One of two covers that close the top of a positioner's drive housing, where three 3 kW servo motors give off heat.

- Datum: centre of the housing's top rim, on its upper face.
- Rim: 442 x 972 mm outside, with an opening of 340 x 840 mm. This cover takes the half from x = 0 outward.
- M8 threads in the rim at x = 183, y = -382, 0 and 382.
- A fixed sheet crosses above x = 0, its lower edge 4 mm over the rim. Each cover must come off without disturbing it.
- Spatter and dust fall from above; no one stands on it.
- Needed: 80 a year.

With only 4 mm under the fixed sheet, the cover has to be thin and flat there. A 3 mm sheet leaves 1 mm and needs no folds. It ends 0.5 mm from the centre line, so either half comes off alone once its three M8 screws are out.

Heat leaves through 48 slots of 57 x 13 mm in two columns, about 340 cm² in all. They all lie over the opening, none over the rim. Bars of 9 mm between them keep the sheet stiff. Larger openings would pass more air, but also more spatter; some fine dust gets in either way. The slots alone wouldn't keep spatter out: they are far wider than its drops and take up nearly a quarter of the area over the opening, so hot metal would fall on the motors and their rubber leads. A baffle of 1.5 mm steel, 150 x 720 mm, from x = 5 to 155, therefore hangs 35 mm below the cover on three M5 x 45 screws with spacers and nuts, through 5.5 mm holes at x = 79, y = -243, 0 and 243. The baffle is a piece of its own, asked of the housing's designer with holes to match. It reaches at least 9.5 mm past the slots all round; a drop that comes in more than 15° aslant, or bounces, can still pass its edge. Air has 27 x 720 mm, measured aslant, between the baffle and the lower edge of the 12 mm rim, 35 x 150 mm at each end and 5 x 720 mm beside the other cover's baffle: about 335 cm², as much as the slots, though the two in a row pass some 30% less air than the slots alone. To come off, the cover slides 5 mm outward, clear of the fixed sheet, and lifts out with its baffle.

The outline is 216.5 x 940 mm, just inside the rim, with the outer corners rounded to 55 mm. Laser-cut DC01 gives outline, slots and holes in one operation, and paint protects it.

The model, in CadQuery:

```python
"""Vented lid."""

import cadquery as cq

CLEAR = {5: 5.5, 8: 9}
HOUSING = dict(w=450, length=980, lid=3)
VENTS = dict(columns=(43, 115), first=100, pitch=22, count=12, length=57, width=13)
LID_SCREWS = ((183, -382), (183, 0), (183, 382))
BAFFLE_SCREWS = ((79, -243), (79, 0), (79, 243))  # between the slots; the baffle under them keeps spatter off the motors


def make_vented_lid():
    x, y, t, v = HOUSING["w"] / 2 - 8, HOUSING["length"] / 2 - 20, HOUSING["lid"], VENTS
    vents = [
        (u, side * (v["first"] + k * v["pitch"]))
        for u in v["columns"]
        for side in (1, -1)
        for k in range(v["count"])
    ]
    slots = cq.Workplane("XY").pushPoints(vents).slot2D(v["length"], v["width"]).extrude(t)
    lid_holes = cq.Workplane("XY").pushPoints(LID_SCREWS).circle(CLEAR[8] / 2).extrude(t)
    baffle_holes = cq.Workplane("XY").pushPoints(BAFFLE_SCREWS).circle(CLEAR[5] / 2).extrude(t)
    return (
        cq.Workplane("XY", origin=(0.5, 0, 0))
        .box(x - 0.5, 2 * y, t, centered=(False, True, False))
        .edges("|Z and >X")
        .fillet(55)
        .cut(slots)
        .cut(lid_holes)
        .cut(baffle_holes)
    )


result = make_vented_lid()
```
